Design the sheet from which a servo motor's 75 mm long stator stack is built. All radii are from the shaft axis.

An eight-pole magnet rotor, 29.4 mm over its band, turns inside at 4,500 rpm, which makes 300 Hz in the iron. The gap field is about 0.8 T. Twelve coils, one to a tooth, have 46 turns each of wire 0.68 mm over its enamel. A 1.1 mm needle lays them through slot mouths lined 0.5 mm thick on both sides.

The stack is shrunk into an aluminium housing with a 59.0 mm bore. There a 2 mm pin, reaching in to radius 28.75 behind one tooth, sets its angle. Moulded end caps locate on the stack by a 1.2 mm peg at radius 27.2 behind each tooth. Peak torque is 7 N m. At 10,000 motors a year, the quantity follows from the thickness you choose.

I choose 0.5 mm M400-50A, a common grade that keeps eddy loss acceptable at 300 Hz. That makes 150 sheets a motor and 1.5 million a year, plainly work for a progressive die.

The bore is 30.6 mm, 0.6 mm clear of the rotor. Each tooth gathers 8 mm of bore into a 4.2 mm neck, so 0.8 T in the gap becomes about 1.5 T in the steel. The rim thins to 2.1 mm behind the middle of each slot. Neighbouring teeth peak a third of a cycle apart, so it carries up to 0.58 of a tooth's flux and works at about 1.7 T. That is past the steel's knee, but bearable, as the rim is so thin for only some 3 mm. What remains is slot for the copper.

The slot mouth is 2.4 mm: less two liners, that leaves 1.4 mm for the needle. The outside is 59.09 mm, for 0.09 mm of shrink. One notch, 2.2 mm wide, lines up the sheets and later slides over the housing's pin, with 0.15 mm left at its tip. Twelve 1.4 mm holes take the pegs. Slot corners are rounded 0.4 mm.

CAD program (FreeCAD, mm):

```python
"""Stator lamination. Electrical steel M400-50A; a phosphate coat insulates each sheet from the next, and dots of adhesive, laid on as the die stacks them, bond them together."""

import math
import FreeCAD as App
import Part
from FreeCAD import Vector

STATOR_D = 59
STATOR_FIT = 0.09
PIN_TIP = 28.75
PIN_ANGLE = 270
PIN_SLOT = 2.2
SHEET = 0.5
TEETH, FIRST_TOOTH = 12, 30
PITCH = 360 / TEETH
STATOR_BORE, TOOTH_W, SHOE_AT, YOKE_AT, SLOT_MOUTH, SLOT_R = 30.6, 4.2, 16.6, 26.5, 2.4, 0.4
NOTCH_AT, NOTCH_L, NOTCH_R = PIN_TIP - 0.15, 2, 0.25
PEG_R = 27.2
PEG_HOLE = 1.4


def polar(r, angle):
    return r * math.cos(math.radians(angle)), r * math.sin(math.radians(angle))


NOTCH_ANGLE = PIN_ANGLE - FIRST_TOOTH


def lip(x):
    """A point on the flank of the slot's mouth, beside the tooth on +x."""
    return x, x * math.tan(math.radians(PITCH / 2)) - SLOT_MOUTH / 2 / math.cos(math.radians(PITCH / 2))


def slot_outline():
    """One slot, between the tooth on +x and the next: (x, y, corner radius)."""
    side = [(*lip(STATOR_BORE / 2 - 1.5), 0), (*lip(SHOE_AT), SLOT_R), (SHOE_AT, TOOTH_W / 2, SLOT_R), (YOKE_AT, TOOTH_W / 2, SLOT_R)]
    c, s = polar(1, PITCH)
    return [*side, (YOKE_AT, YOKE_AT * math.tan(math.radians(PITCH / 2)), SLOT_R), *[(x * c + y * s, x * s - y * c, r) for x, y, r in reversed(side)]]


def prism(outline):
    """A sheet-thick prism on an outline of (x, y, corner radius)."""
    points = [Vector(x, y, 0) for x, y, r in outline]
    corners = []
    for i, p in enumerate(points):
        r = outline[i][2]
        if r == 0:
            corners.append((p, None, p))
            continue
        u = (points[i - 1] - p).normalize()
        v = (points[(i + 1) % len(points)] - p).normalize()
        half = u.getAngle(v) / 2
        t = r / math.tan(half)
        middle = p + (u + v).normalize() * (r / math.sin(half) - r)
        corners.append((p + u * t, middle, p + v * t))

    edges = []
    for i, (start, middle, end) in enumerate(corners):
        if middle is not None:
            edges.append(Part.Arc(start, middle, end).toShape())
        edges.append(Part.LineSegment(end, corners[(i + 1) % len(corners)][0]).toShape())
    return Part.Face(Part.Wire(edges)).extrude(Vector(0, 0, SHEET))


def turned(shape, angle):
    return shape.rotated(Vector(0, 0, 0), Vector(0, 0, 1), angle)


# the seams of the two round walls lie in the notch and in a slot's mouth
disc = turned(Part.makeCylinder((STATOR_D + STATOR_FIT) / 2, SHEET), NOTCH_ANGLE)
bore = turned(Part.makeCylinder(STATOR_BORE / 2, SHEET), PITCH / 2)

slot = prism(slot_outline())
slots = [turned(slot, i * PITCH) for i in range(TEETH)]

# lines the sheets up in the stack, and the stack on the housing's pin
notch = turned(prism([
    (NOTCH_AT, -PIN_SLOT / 2, NOTCH_R),
    (NOTCH_AT + NOTCH_L, -PIN_SLOT / 2, NOTCH_R),
    (NOTCH_AT + NOTCH_L, PIN_SLOT / 2, NOTCH_R),
    (NOTCH_AT, PIN_SLOT / 2, NOTCH_R),
]), NOTCH_ANGLE)

pegs = [Part.makeCylinder(PEG_HOLE / 2, SHEET, Vector(*polar(PEG_R, i * PITCH), 0)) for i in range(TEETH)]

result = disc.cut([bore, *slots, notch, *pegs])
Part.show(result)
```
